- Top of an outrunner motor's rotor: it joins shaft, magnet ring and propeller.
- Datum: motor axis, z up from the motor's mounting face.
- Shaft: press seat 5.53 mm across, above a 7 mm collar whose top is at z = 17.2.
- Propeller: hub 12.4 mm across, clamped down at z = 21.5 by a nut on the shaft.
- Steel ring: 24.9 mm bore, 27.3 mm outside, from z = 7.5 to 17.5.
- Inside the ring, 14 magnets 4.2 mm wide and 1.27 mm thick need even spacing, with tops at z = 15.
- Fixed windings rise to z = 16.5, out to 10.1 mm radius, and need cooling air.
- 0.176 N m, 33,000 rpm, -10 to 35 °C.
- The air gap is 0.15 mm.
- 1,600 a year.

With a 0.15 mm air gap the ring must run true to the shaft, so I turn the ring's spigot and the shaft's bore in one chucking. The spigot is 24.94 mm, a 0.04 mm press. At -10 °C it loses about 0.009 mm of that against steel.

Below the press seat the spigot ends in a comb of 14 milled slots, 4.26 mm wide. Each takes a magnet's end, so the comb sets both spacing and height without a jig.

Ten windows let air down to the windings and leave ten spokes 0.8 mm wide. Torque puts 0.176 / 0.012 / 10 = 1.5 N on each at the rim. Where a spoke is about 2 mm high, that bends it to about 20 MPa, which 7075-T6 carries easily. The floor at z = 17.2 clears the windings by 0.7 mm. An 11.6 mm flat at z = 21.5 seats the propeller.

The model, in CadQuery:

```python
"""Bell. Spoked top of the rotor: the propeller's seat, the shaft's bore, a press seat for the ring and a slot for each magnet's end."""

import math

import cadquery as cq

STATOR_D = 22
STATOR_H = 7
STATOR_Z = 8
POLES = 14
MAGNET_W = 4.2
BOND = 0.03
BELL_D, RING_Z, RING_H = 27.3, 7.5, 10
RING_BORE = 24.9  # leaves the wall that carries the magnets' flux under 1.7 T
RIM_Z = RING_Z + RING_H
RIM_BAND, RIM_CHAMFER, SEAT_Z, SEAT_D, CROWN_R = 0.5, 0.9, 21.5, 11.6, 14
RING_PRESS, BELL_BORE, BELL_FLOOR = 0.04, 23.4, 17.2
SPIGOT_D, MAGNET_TOP = RING_BORE + RING_PRESS, STATOR_Z + STATOR_H
COMB_D, COMB_L, COMB_SLOT = RING_BORE - 0.1, 1.5, MAGNET_W + 2 * BOND  # the spigot ends in a comb that spaces the magnets
SPOKE_PAIRS, SPOKE_SPREAD, SPOKE_W, WINDOW_START, WINDOW_END, WINDOW_CORNER = 5, 29, 0.8, 6.3, 12, 0.8
WINDOW_FOOT = BELL_FLOOR - 0.1  # the windows break through the floor and end on the spigot
HUB_BORE = 5.5
LEAD_IN = 0.3


def polar(radius, angle):
    return radius * math.cos(angle), radius * math.sin(angle)


def bell_windows():
    """One narrow and one wide window; the pair stands five times round the bell."""
    windows, pitch = [], 360 / SPOKE_PAIRS
    inset_start, inset_end = math.asin(SPOKE_W / 2 / WINDOW_START), math.asin(SPOKE_W / 2 / WINDOW_END)
    for start, span in ((-SPOKE_SPREAD / 2, SPOKE_SPREAD), (SPOKE_SPREAD / 2, pitch - SPOKE_SPREAD)):
        a, b = math.radians(start), math.radians(start + span)
        middle = (a + b) / 2
        window = (
            cq.Workplane("XY", origin=(0, 0, WINDOW_FOOT))
            .moveTo(*polar(WINDOW_START, a + inset_start))
            .lineTo(*polar(WINDOW_END, a + inset_end))
            .threePointArc(polar(WINDOW_END, middle), polar(WINDOW_END, b - inset_end))
            .lineTo(*polar(WINDOW_START, b - inset_start))
            .threePointArc(polar(WINDOW_START, middle), polar(WINDOW_START, a + inset_start))
            .close()
            .extrude(SEAT_Z - WINDOW_FOOT)
            .edges("|Z")
            .fillet(WINDOW_CORNER)
        )
        windows.append(window)
    return windows


rim, foot, shoulder = BELL_D / 2, MAGNET_TOP - COMB_L, RIM_Z + RIM_BAND + RIM_CHAMFER
windows = bell_windows()
slot = (
    cq.Workplane("YZ")
    .workplane(offset=STATOR_D / 2)
    .polyline([
        (-COMB_SLOT / 2 - LEAD_IN, foot), (COMB_SLOT / 2 + LEAD_IN, foot), (COMB_SLOT / 2, foot + LEAD_IN),
        (COMB_SLOT / 2, MAGNET_TOP), (-COMB_SLOT / 2, MAGNET_TOP), (-COMB_SLOT / 2, foot + LEAD_IN),
    ])
    .close()
    .extrude((BELL_D - STATOR_D) / 2)
)
bell = (
    cq.Workplane("XZ")
    .polyline([
        (SEAT_D / 2, SEAT_Z), (HUB_BORE / 2, SEAT_Z), (HUB_BORE / 2, BELL_FLOOR + LEAD_IN), (HUB_BORE / 2 + LEAD_IN, BELL_FLOOR),
        (BELL_BORE / 2, BELL_FLOOR), (BELL_BORE / 2, foot), (COMB_D / 2 - LEAD_IN / 2, foot), (COMB_D / 2, foot + LEAD_IN / 2), (COMB_D / 2, MAGNET_TOP),
        (SPIGOT_D / 2, MAGNET_TOP + LEAD_IN), (SPIGOT_D / 2, RIM_Z), (rim, RIM_Z), (rim, RIM_Z + RIM_BAND), (rim - RIM_CHAMFER, shoulder),
    ])
    .radiusArc((SEAT_D / 2, SEAT_Z), -CROWN_R)
    .close()
    .revolve(360, (0, 0), (0, 1))
)
for i in range(SPOKE_PAIRS):
    for window in windows:
        bell = bell.cut(window.rotate((0, 0, 0), (0, 0, 1), i * 360 / SPOKE_PAIRS))
for i in range(POLES):
    bell = bell.cut(slot.rotate((0, 0, 0), (0, 0, 1), i * 360 / POLES))

result = bell
```
